- Function: takes 0.12 N m at stall from a brass wheel and drives the third stage of a servo's gearbox, 3.5:1.
- Heights below are in mm from its lower end.
- Pin: fixed, ground, 1.5 mm. The pinion turns freely on it at up to 800 rpm.
- Brass wheel: bore 4.3, from 0 to 1.5. It must never slip, in either direction.
- Driven wheel: 35 teeth, module 0.4, 20°, shift −0.4, on 9 mm centres, from 2.0 to 4.5.
- Below, a fixed plastic tower 3.2 across carries the thrust. Above, a fixed boss begins at 4.7.
- Grease, 0 to 55 °C, 300,000 a year.

At a 2 mm pitch radius, 0.12 N m makes 60 N on one small tooth. With a form factor of 0.3 that is about 200 MPa, and each tooth meets the wheel 3.5 times per turn of it. I choose sintered steel, hobbed and then hardened. Sintering gives the stepped blank and its bore with little waste.

It has ten teeth, shifted +0.4 against undercutting, and is 4.5 mm long in all. That leaves 0.2 mm of float under the boss.

The teeth run the full length. Over the first 1.5 mm they are cut down to 4.34 mm and pressed into the 4.3 mm bore, where they bite like a knurl. A plain press would rely on friction alone to hold 55 N at that radius.

The bore is 1.55 mm, with room to close slightly in the press. The roots are 3.32 mm across, so the whole tower face carries the thrust.

The part in build123d (millimetres):

```python
"""Second pinion."""

import math
from typing import NamedTuple
from build123d import *

class Gear(NamedTuple):
    module: float
    teeth: int
    shift: float
    face: float
    thinned: float  # its share of the mesh's backlash

    @property
    def pitch_r(self):
        return self.module * self.teeth / 2

    @property
    def tip_r(self):
        return self.pitch_r + self.module * (1 + self.shift)

    @property
    def root_r(self):
        return self.tip_r - 2.25 * self.module


PRESSURE_ANGLE, SHIFT = 20, 0.4
PINION_2 = Gear(0.4, 10, SHIFT, 3, 0.01)
SEAT_2 = 4.3
BITE = 0.04
SPIGOT_L = 1.5
LEAD_IN, EDGE_BREAK = 0.3, 0.15  # this pinion uses only the larger
PIN_BORE = 1.55


def half_section(points):
    """A turned piece's section, from (radius, height) corners."""
    with BuildSketch(Plane.XZ) as section:
        with BuildLine():
            Polyline(points, close=True)
        make_face()
    return section.sketch


def tooth_gaps(gear, z):
    """The gaps between involute teeth at height z, with a tooth on +X."""
    pressure = math.radians(PRESSURE_ANGLE)
    base_r, foot_r = gear.pitch_r * math.cos(pressure), gear.root_r + 0.25 * gear.module
    start_r = max(base_r, foot_r)
    thickness = gear.module * (math.pi / 2 + 2 * gear.shift * math.tan(pressure)) - gear.thinned

    def flank(r):
        roll = math.acos(base_r / min(max(r, base_r), gear.tip_r))
        angle = math.pi / gear.teeth - thickness / (2 * gear.pitch_r) - math.tan(pressure) + pressure + math.tan(roll) - roll
        return r * math.cos(angle), r * math.sin(angle)

    with BuildSketch() as gap:
        with BuildLine():
            Spline([flank(start_r + (gear.tip_r + 0.005 - start_r) * (k / 4) ** 1.5) for k in range(5)])
            if start_r > foot_r:
                Line(flank(foot_r), flank(start_r))
            Polyline(flank(gear.tip_r + 0.005), flank(gear.tip_r + gear.module), (gear.tip_r + gear.module, 0))
            mirror(about=Plane.XZ)
            x, y = flank(foot_r)
            ThreePointArc((x, y), (gear.root_r, 0), (x, -y))
        make_face()
    with BuildSketch(Plane.XY.offset(z)) as gaps:
        with PolarLocations(0, gear.teeth, start_angle=180 / gear.teeth):
            add(gap.sketch)
    return gaps.sketch


def bore_section(d, bottom, top, lead_in=EDGE_BREAK):
    """The corners of a through bore with a lead-in at each end, from the top down."""
    return [(d / 2 + lead_in, top), (d / 2, top - lead_in), (d / 2, bottom + lead_in), (d / 2 + lead_in, bottom)]


def spigot_section(d):
    """The corners of a steel pinion's spigot, from its end to its shoulder."""
    return [(d / 2 - LEAD_IN / 3, 0), (d / 2, LEAD_IN), (d / 2, SPIGOT_L)]


gear = PINION_2
seat = SEAT_2

top = SPIGOT_L + gear.face
with BuildPart() as pinion:
    revolve(half_section([*spigot_section(seat + BITE), (gear.tip_r, SPIGOT_L), (gear.tip_r, top), *bore_section(PIN_BORE, 0, top, LEAD_IN)]), Axis.Z)
    extrude(tooth_gaps(gear, 0), top, dir=(0, 0, 1), mode=Mode.SUBTRACT)

result = pinion.part
```
